In a serving robot, a sprung drive unit slides up and down on upright pins between a base plate and a deck. Measured from the plate's top, the deck's underside is at 200 mm; plate (10 mm) and deck (3 mm) each have a reamed 8 mm hole, and an M5 screw with a washer clamps each end. Two greased bronze bushes of 10 mm bore run on the pin, at 12 to 22 and 102 to 112 mm, and travel 8 mm both ways; at the top a 4 mm rubber pad must stop the upper one. A spring of 18 mm bore stands round the pin from 112 mm to the deck. Loads at the top of the travel are 121 N of pull, 200 N sideways at the lower bush and 115 N the other way at the upper. The floor below is mopped daily. 1,200 pins a year.

Grease and a damp floor point to stainless steel, which needs no coating on a running face. I turn the pin from 16 mm bar and leave the upper part at that size, so that it guides the spring with 1 mm of room all round.

Below, it runs at 9.9 mm, 0.1 under the bushes. The step between the two lies at 124 mm: the bush's top at 112, plus 8 of travel and 4 of pad. At the top of the travel the upper bush's load bends the pin with 41 N x 85 mm, which gives 37 MPa.

Spigots of 7.96 mm locate both ends. Each stops 0.5 mm short of the far face, so that the screw clamps plate or deck and not just the pin. The M5 threads are 18 mm deep. A 5 mm cross hole takes a bar that holds the pin while the lower screw is tightened, before the spring goes on.

The model, in FreeCAD:

```python
"""Guide pin. A spigot at each end stands in a reamed hole; a bar through the cross hole holds it while the lower screw is tightened."""

import FreeCAD as App
import Part
from FreeCAD import Vector

WHEEL_D = 127
TRAVEL = 8
AXLE_Z = WHEEL_D / 2
CASTER_H = 100
BASE_T = 10
BASE_TOP = CASTER_H + BASE_T
DECK_T = 3
LOWER_PILLAR = 200
BRACKET_H = 96
PIN_D = 10
PIN_PLAY = 0.1
PIN_BODY_D = 16
PIN_SEAT_D, PIN_SEAT_PLAY, PIN_SPIGOTS, TOMMY_D = 8, 0.04, (BASE_T - 0.5, DECK_T - 0.5), 5
BUSH_FLANGE_T = 2
PAD_T = 4
BRACKET_EAR = BASE_TOP + PAD_T + TRAVEL + BUSH_FLANGE_T - AXLE_Z
BRACKET_TOP = BRACKET_EAR + BRACKET_H
SPRING_Z = AXLE_Z + BRACKET_TOP + BUSH_FLANGE_T
PIN_SHOULDER = SPRING_Z + TRAVEL + PAD_T - BASE_TOP


def tapped(d, pitch, depth, drilled):
    core = d - pitch + 0.05 * (d == 8)
    tip = core * 0.18
    thread = Part.makeCylinder(d / 2, depth, Vector(0, 0, -depth))
    drill = Part.makeCylinder(core / 2, drilled - depth, Vector(0, 0, -drilled))
    point = Part.makeCone(0, core / 2, tip, Vector(0, 0, -drilled - tip))
    return thread.multiFuse([drill, point]).removeSplitter()


PIN_TAP = (5, 0.8, 18, 22)
CHAMFER = 0.5
TOMMY_Z = LOWER_PILLAR - 35

low, high = PIN_SPIGOTS
seat = Part.makeCylinder((PIN_SEAT_D - PIN_SEAT_PLAY) / 2, low + LOWER_PILLAR + high, Vector(0, 0, -low))
seat = seat.makeChamfer(CHAMFER, [e for e in seat.Edges if isinstance(e.Curve, Part.Circle)])
shank = Part.makeCylinder((PIN_D - PIN_PLAY) / 2, PIN_SHOULDER)
body = Part.makeCylinder(PIN_BODY_D / 2, LOWER_PILLAR - PIN_SHOULDER, Vector(0, 0, PIN_SHOULDER))
part = seat.multiFuse([shank, body]).removeSplitter()

tap = tapped(*PIN_TAP)
part = part.cut(tap.translated(Vector(0, 0, LOWER_PILLAR + high)))
part = part.cut(tap.rotated(Vector(0, 0, 0), Vector(1, 0, 0), 180).translated(Vector(0, 0, -low)))

tommy_length = PIN_BODY_D + 2
part = part.cut(Part.makeCylinder(TOMMY_D / 2, tommy_length, Vector(-tommy_length / 2, 0, TOMMY_Z), Vector(1, 0, 0)))

result = part
Part.show(result)
```
